Where a water sensing rope joins its leader, a sealed inner slug holds the soldered joints. This part is the outer body that protects the slug and ties the two cables together.

- Datum: the slug's rope-side face, x = 0, on the common axis. The slug is polyamide hot-melt, 8 mm across and 25 mm long.
- The slug has 1 mm seats for locating pins, four above and four below, at x = 7.5 and 17.5 mm, 2.5 mm either side of centre. Their floors are 2.7 mm from the mid-plane.
- Two ears, 1.6 mm thick, stand 0.5 mm out of its sides from x = 13 to 16 mm.
- Rope at x = 0: PVC, two 3.6 mm lobes within 6 mm, left-hand twist, 20 mm lay. Its grooves face up and down at x = 4.5 mm. In each lies a 1.1 mm electrode, jacketed in conductive polyethylene, with its middle 1.25 mm off the axis.
- Leader at x = 25 mm: round PVC, 4.5 mm.
- Pull between the cables: 50 N. Both also bend in any direction.
- It must lie in a 15 mm gap, on wet floors, at -10 to 60 C; UL 94 V-0.
- Tools open in two halves, without slides. 50,000 a year.

The pull has to pass round the slug, so the body is one sleeve from cable to cable, insert moulded in flame-retardant TPU.

A 1.5 mm wall over the slug makes an 11 mm barrel, inside the 15 mm gap. Between the cables, its weakest section is at the pin pits: 45 mm2 less about 7 mm2. 50 N there gives about 1.3 MPa. The TPU holds each cable over 9.5 mm; the rope's twist stops it sliding out straight. The leader is round and smooth, so only the TPU's bond to its PVC holds it: 50 N over 134 mm2 is about 0.4 MPa. Pull mouldings from the first shots to prove that bond.

Eight pins along the tool's pull stand in the slug's seats, so the melt cannot push it off centre or lengthwise. They leave the 1 mm pits.

Each cable leaves through an 8 mm neck that tapers from 9.8 to 9 mm. Two rings of 1.2 mm slots, with their 2 mm bridges set at right angles, let it bend both ways. The slots are cut to a 7.2 mm core, which leaves 0.6 mm over the rope's lobes. Every slot opens along the pull, so two plain halves suffice.

The part in CadQuery (millimetres):

```python
"""Splice overmould.

Here x = 0 is the mouth where the rope enters; the brief's datum, the slug's rope-side face, is at x = 9.5.
"""

import cadquery as cq

ROPE_D, LOBE_D, LAY = 6, 3.6, 20
LOBE_AT = (ROPE_D - LOBE_D) / 2
ELECTRODE_D, ELECTRODE_AT = 1.1, 1.25
LEADER_D = 4.5
BARREL_D, SPLICE_L = 11, 44
NECK_L, NECK_ROOT_D, NECK_MOUTH_D = 8, 9.8, 9
SLOT_W, SLOT_D, SLOT_XS, BRIDGE = 1.2, 7.2, (2.6, 5.6), 2
PIT_D, PIT_PITCH, PIT_SPAN = 1, 10, 5  # left by the pins that centre the premould
EDGE_R = 0.4
COVER = 1.5
PREMOULD_D, PREMOULD_X = BARREL_D - 2 * COVER, NECK_L + COVER
CARRIER_X = 14  # the rope runs back from here, where one electrode lies above the other
WATER_BLOCK = 6  # each electrode's jacket runs free so far, plasma-treated, with hot-melt bonded all round it
BOARD_X, BOARD_L, BOARD_T, BOARD_R = CARRIER_X + WATER_BLOCK, 8, 1.6, 0.5  # a board joins the wires, one pole on each face
EAR_L, EAR_SPAN = 3, PREMOULD_D + 1  # the first mould holds the board by its ears
JACKET_X = BOARD_X + BOARD_L + 3


def twisted(section, length, lay=LAY):
    """A section drawn on the YZ plane, run along x with a left-hand twist."""
    helix = cq.Wire.makeHelix(lay, length, ELECTRODE_AT, dir=cq.Vector(1, 0, 0), lefthand=True)
    return cq.Workplane("YZ").placeSketch(section).sweep(cq.Workplane(obj=helix), isFrenet=True)


def rope_section():
    return (
        cq.Sketch()
        .push([(-LOBE_AT, 0), (LOBE_AT, 0)])
        .circle(LOBE_D / 2)
        .reset()
        .push([(0, -ELECTRODE_AT), (0, ELECTRODE_AT)])
        .circle(ELECTRODE_D / 2)
        .reset()
        .clean()
    )


def rod(start, end, diameter):
    """A round bar along x."""
    return cq.Workplane("YZ", origin=(start, 0, 0)).circle(diameter / 2).extrude(end - start)


def make_neck():
    """A slotted neck, with its mouth at x = 0."""
    neck = (
        cq.Workplane("XY")
        .polyline([(0, 0), (0, NECK_MOUTH_D / 2), (NECK_L, NECK_ROOT_D / 2), (NECK_L, 0)])
        .close()
        .revolve(360, (0, 0, 0), (1, 0, 0))
        .faces("<X")
        .edges()
        .fillet(EDGE_R)
    )
    for x, turn in zip(SLOT_XS, (0, 90)):
        plane = cq.Workplane("YZ", origin=(x, 0, 0))
        ring = plane.circle(BARREL_D / 2).circle(SLOT_D / 2).extrude(SLOT_W / 2, both=True)
        bridge = (
            cq.Workplane("YZ", origin=(x, 0, 0))
            .transformed(rotate=(0, 0, turn))
            .rect(2 * BARREL_D, BRIDGE)
            .extrude(SLOT_W / 2, both=True)
        )
        neck = neck.cut(ring.cut(bridge))
    return neck


def overmould_form():
    """The barrel, with a slotted neck wherever a cable leaves it."""
    shoulder = SPLICE_L - NECK_L
    neck = make_neck()
    pits = (
        cq.Workplane("XY", origin=((NECK_L + shoulder) / 2, 0, 0))
        .rarray(PIT_PITCH, PIT_SPAN, 2, 2)
        .circle(PIT_D / 2)
        .extrude(BARREL_D / 2, both=True)
    )
    return (
        rod(NECK_L, shoulder, BARREL_D)
        .edges("%CIRCLE")
        .fillet(EDGE_R)
        .union(neck)
        .union(neck.mirror("YZ", (SPLICE_L / 2, 0, 0)))
        .cut(pits)
    )


# A slug of hot-melt that seals the joints
premould = rod(PREMOULD_X, SPLICE_L - NECK_L - COVER, PREMOULD_D)

ears = (
    cq.Workplane("XY", origin=(BOARD_X + BOARD_L / 2, 0, 0))
    .box(EAR_L, EAR_SPAN, BOARD_T)
    .edges("|Z")
    .fillet(BOARD_R)
)

rope = (
    twisted(rope_section(), CARRIER_X + 1)
    .rotate((0, 0, 0), (0, 0, 1), 180)
    .translate((CARRIER_X, 0, 0))
)

leader = rod(JACKET_X, SPLICE_L + 1, LEADER_D)

result = overmould_form().cut(premould).cut(ears).cut(rope).cut(leader)
```
